Two of these parts, one at the front and one at the rear, carry a drone's wing on its fuselage.
- Datum: the middle of the seat on which the wing stands; x fore and aft, y across, z up.
- The wing has two feet, 16 mm long in x and 14 mm wide, at y ± 35. An M6 bolt comes down through each and ends 12 mm below the seat.
- A 6 mm upright frame plate stands 8 mm from the bolts' line, with M4 clearance holes at y ± 18, 7 mm below the seat.
- A 4 mm connector bridge lies on the seat, held by M3 screws at y ± 9.
- A fuel tank's top is 21 mm below the seat. Cables pass outside y ± 53.
- Load: about 400 N up on each bolt at 3.8 g.
- The wing comes off for transport, so threads see repeated use.
- 120 a year.

Repeated bolting and pull-out call for solid metal with long threads. A 14 mm high bar gives the M6 bolts their full 12 mm, twice the diameter, and still clears the tank by 7 mm.

The bar is 16 mm wide, which matches the wing's feet and puts its side flat against the frame plate. At 96 mm long it covers both feet and stops 5 mm short of the cables.

Two cross holes at y ± 18, at mid-height, are tapped M4 for the frame's screws. They pass clear of the vertical M6 and M3 threads. Bending is slight: 400 N × 17 mm on a 16 × 14 mm section is 13 MPa.

6061 aluminium is ample and light. Each bar is milled from a block with its vertical holes, and the cross holes are tapped in a jig. Anodising protects it from damp.

CAD program (CadQuery, mm):

```python
"""Wing bearer."""

import cadquery as cq

ROOT_RIB_Y = 35
BEARER_SIZE, BEARER_SCREW_Y = (16, 96, 14), 18
BRIDGE_SCREW_Y = 9

bearer = (
    cq.Workplane("XY")
    .box(*BEARER_SIZE, centered=(True, True, False))
    .translate((0, 0, -BEARER_SIZE[2]))
    .edges("|Z")
    .fillet(3)
)
bearer = (
    bearer.cut(
        cq.Workplane("XY")
        .pushPoints([(0, -ROOT_RIB_Y), (0, ROOT_RIB_Y)])
        .circle(3)
        .extrude(-BEARER_SIZE[2])
    )
    .cut(
        cq.Workplane("XY")
        .pushPoints([(0, -BRIDGE_SCREW_Y), (0, BRIDGE_SCREW_Y)])
        .circle(1.5)
        .extrude(-BEARER_SIZE[2])
    )
    .cut(
        cq.Workplane("YZ")
        .pushPoints([(side * BEARER_SCREW_Y, -BEARER_SIZE[2] / 2) for side in (-1, 1)])
        .circle(2)
        .extrude(10, both=True)
    )
)

result = bearer
```
